- The surface on which cups stand in a tea tray. Spilt drink must run through it into a pan below.
- Frame: a recess 352 × 226 with a ledge 7 wide all round. The pan's rim, 1.2 thick, lies on that ledge, and this piece lies on the rim.
- From the pan's rim to the tray's top there are 9 mm. The cups should stand a little below that top.
- Cups: 52 across the foot, standing anywhere. Load 10 N in all.
- It lifts out by hand for washing the pan.
- Warm drinks, dark wood around it.
- One a year.

Drainage and a steady stand for cups pull against each other, so the openings have to be many and small. I cut them by laser in 4 mm plywood, where 188 holes need no tool, and lacquer the sheet against tea and to match the frame.

The sheet is 351 × 225, which leaves 0.5 on every side for lifting out. At 4 thick its top lies 5 below the tray's edge, and that step keeps cups aboard.

The holes are squares set on their corners, 17 across the diagonal, in two interleaved grids of 24 pitch. Bars about 5 wide remain between them and cross diagonally. A 52 mm cup foot always spans several bars. A plain border of at least 20 covers the ledge and stiffens the edge.

The model, in build123d:

```python
"""Tray lattice."""

from build123d import *

TRAY_L = 426
TRAY_W = 300
REBATE_AT = 37
LATTICE_T = 4
LATTICE_PITCH, LATTICE_EYE, LATTICE_EYES = 24, 17, (13, 8)
LATTICE = (TRAY_L - 2 * REBATE_AT - 1, TRAY_W - 2 * REBATE_AT - 1)

with BuildPart() as lattice:
    with BuildSketch():
        Rectangle(*LATTICE)
        with GridLocations(LATTICE_PITCH, LATTICE_PITCH, *LATTICE_EYES):
            RegularPolygon(LATTICE_EYE / 2, 4, mode=Mode.SUBTRACT)
        with GridLocations(LATTICE_PITCH, LATTICE_PITCH, LATTICE_EYES[0] - 1, LATTICE_EYES[1] - 1):
            RegularPolygon(LATTICE_EYE / 2, 4, mode=Mode.SUBTRACT)
    extrude(amount=LATTICE_T)

result = lattice.part
```
